A motor and reducer hang beside a press's body and drive it by a toothed belt. One plate joins the reducer to the drive case and sets the belt's tension.

From the motor's axis, seen from the front, in mm:
- Reducer: nose 32 in diameter passes through; body 42 square; two M4 screws on a 48 circle at 135 and 315°, reaching 5 into the plate.
- Drive case: flat face reaching 32.5 to each side and 24 up; M4 threads at x ±26, z 15 and -18.5, for screws 16 long with 9 mm washers, which need at least 8 of thread.
- The whole must slide 1 up and 1 down for tensioning, then hold.
- The press body's flat top lies 25 below the axis in mid-position.
- Belt pull 214 N at peak; reducer torque 2.4 N m.
- 300 a year.

Two screws hold the whole motor, so their threads matter most. In C45, 5 mm of engagement is ample for M4. I therefore mill the plate from steel, 6 mm thick, which also leaves the case screws 9.2 mm of thread under their washers.

The 32 mm bore centres the reducer's nose and takes the belt's pull. That leaves the two screws the clamping and the torque. Four upright slots, 4.5 mm wide with 2 mm between end centres, give the 1 mm of travel each way. At x ±26 their washers clear the reducer's side by 0.5 mm.

The plate is 62 mm wide and reaches 22 mm up and 24 down. At the top of its travel it stays inside the case's edge; at the bottom it just reaches the body's flat. Bore, threads and slots are cut in one set-up.

The part in OpenSCAD (millimetres):

```openscad
// Motor plate.

$fn = 96;

MILLED_EDGE = 0.3;
CLEAR_M4 = 4.5;
PLATE_W = 62;
PLATE_TOP = 22;
PLATE_BOTTOM = -24;
PLATE_T = 6;
PLATE_CLIP = 3;
PLATE_SCREWS = [for (x = [-26, 26], z = [15, -18.5]) [x, z]];
TAKE_UP = 1;
REDUCER_PCD = 48;
SCALLOP_ANGLES = [135, 315];
NOSE_D = 32;
eps = 0.01;

function on_circle(d, angles) = [for (a = angles) d / 2 * [cos(a), sin(a)]];

REDUCER_SCREWS = on_circle(REDUCER_PCD, SCALLOP_ANGLES);

// Stands a flat part up across the axis, from y = 0 back to PLATE_T
module across() {
    rotate([90, 0, 0])
        translate([0, 0, -PLATE_T])
            children();
}

module outline() {
    h = PLATE_TOP - PLATE_BOTTOM;
    translate([0, (PLATE_TOP + PLATE_BOTTOM) / 2])
        hull() {
            square([PLATE_W - 2 * PLATE_CLIP, h], center = true);
            square([PLATE_W, h - 2 * PLATE_CLIP], center = true);
        }
}

// Plate with its outer edges chamfered on both faces
module blank() {
    hull() {
        translate([0, 0, MILLED_EDGE])
            linear_extrude(PLATE_T - 2 * MILLED_EDGE)
                outline();
        linear_extrude(PLATE_T)
            offset(delta = -MILLED_EDGE)
                outline();
    }
}

// Bore for the nose, chamfered at both ends
module nose_bore() {
    r = NOSE_D / 2;
    r_end = r + MILLED_EDGE + eps;
    rotate_extrude()
        polygon([
            [0, -eps],
            [r_end, -eps],
            [r, MILLED_EDGE],
            [r, PLATE_T - MILLED_EDGE],
            [r_end, PLATE_T + eps],
            [0, PLATE_T + eps]
        ]);
}

module screw_slot() {
    hull()
        for (y = [-TAKE_UP, TAKE_UP])
            translate([0, y])
                circle(d = CLEAR_M4);
}

across()
    difference() {
        blank();
        nose_bore();
        translate([0, 0, -eps])
            linear_extrude(PLATE_T + 2 * eps) {
                for (p = PLATE_SCREWS)
                    translate(p)
                        screw_slot();
                for (p = REDUCER_SCREWS)
                    translate(p)
                        circle(2);
            }
    }
```
